- Closes the front of a camera housing and holds its window against driven rain. One plate must suit both housings of a robot.
- Datum: the lens axis, and the ledge in the housing's mouth on which the plate rests; z forward.
- Mouth: 126.4 mm wide and flat-topped at y = 63.2, with 57.2 mm upper corners. Below, the sides slant from x = ±63.2, y = −30.1 to x = ±36.6, y = −67.2, with 8 mm corners. It is straight up to z = 10.
- M4 threads in the ledge: (±52, 23) and (±45, −42).
- Window: glass, 84 mm across and 3 thick. The other housing has a plastic ring with the same rim and a nose 76.6 across that reaches z = 8.
- The window must be replaceable with the plate on the bench.
- 300 a year.

Two leaks need accurate seats, round the plate and round the window. I mill the plate from 6061, 10 mm thick.

It follows the mouth with 0.25 mm of play. A groove round its edge, 2.6 wide and 1.35 deep, takes a 2 mm O-ring. The ring is squeezed to 1.6, or by 20%, whatever the screws do. The groove lies near the front, clear of the window's pocket.

The window goes in from behind, so its front lip is solid metal. The pocket is 84.3 across and 4.15 deep. The 3 mm rim leaves 1.15 for a 1.5 mm O-ring. Four M3 blind threads on a 92 mm circle hold a clamping ring, and none of them breaks through to the weather side.

The opening is 77 mm, which passes the plastic ring's nose. Four 4.5 mm holes take the housing's screws, which sit on bonded seals.

The part in CadQuery (millimetres):

```python
"""Front plate. Here z runs from the housing's tilt axis, so the ledge on which the plate rests lies at z = 118."""

import cadquery as cq

PITCH = {3: 0.5, 4: 0.7, 5: 0.8, 6: 1, 8: 1.25, 12: 1.5, 16: 1.5, 24: 1.5}  # of threads; fine from M12 up
CLEAR = {3: 3.4, 4: 4.5, 5: 5.5, 6: 6.6, 8: 9}
MILL_R = 8
TUBE_X = 66
TUBE_TOP = 66
TUBE_R = 60
TUBE_KNEE = -31
TUBE_KEEL = 38
TUBE_LOW = -70
VISOR_WALL = 2.8
TUBE_SCREWS = [(s * x, y) for x, y in ((52, 23), (45, -42)) for s in (-1, 1)]
FACE_Z = 128
FACE_T = 10
WINDOW_D = 77
GLASS_D = 84
WINDOW_SEAT = 4.15
FACE_PLAY = 0.25
EDGE_GROOVE = (2.6, 1.35)
CLAMP_PCD = 92

FACE_SEAT = FACE_Z - FACE_T
EDGE_GROOVE_Z = FACE_Z - 3.5  # its middle, clear of the glass's seat


def front_blank(start, height, by=0):
    """A slab of the housings' section, that far inside the plate's edge."""
    inset = VISOR_WALL + FACE_PLAY + by
    return (
        cq.Workplane("XY", origin=(0, 0, start))
        .polyline([(TUBE_KEEL, TUBE_LOW), (TUBE_X, TUBE_KNEE), (TUBE_X, TUBE_TOP), (-TUBE_X, TUBE_TOP), (-TUBE_X, TUBE_KNEE), (-TUBE_KEEL, TUBE_LOW)])
        .close()
        .offset2D(-inset)
        .extrude(height)
        .edges("|Z and (not >Y)")
        .fillet(MILL_R - by)
        .edges("|Z and >Y")
        .fillet(TUBE_R - inset)
    )


def make_front_plate():
    seat = cq.Workplane("XY", origin=(0, 0, FACE_SEAT))
    width, depth = EDGE_GROOVE
    groove_start = EDGE_GROOVE_Z - width / 2
    groove = (
        cq.Workplane("XY", origin=(0, 0, groove_start))
        .rect(3 * TUBE_X, 3 * TUBE_X)
        .extrude(width)
        .cut(front_blank(groove_start, width, depth))
    )
    plate = front_blank(FACE_SEAT, FACE_T).cut(groove)

    # window and the glass's seat
    plate = plate.cut(seat.circle(WINDOW_D / 2).extrude(FACE_T))
    plate = plate.cut(seat.circle((GLASS_D + 0.3) / 2).extrude(WINDOW_SEAT))

    # tube screws
    plate = plate.cut(seat.pushPoints(TUBE_SCREWS).circle(CLEAR[4] / 2).extrude(FACE_T))

    # blind taps for the clamp screws, from behind
    clamps = seat.polarArray(CLAMP_PCD / 2, 0, 360, 4)
    plate = plate.cut(clamps.circle(3 / 2).extrude(5.5))
    clamps = seat.polarArray(CLAMP_PCD / 2, 0, 360, 4)
    plate = plate.cut(clamps.circle((3 - PITCH[3]) / 2).extrude(5.5 + 2 * PITCH[3]))
    return plate


result = make_front_plate()
```
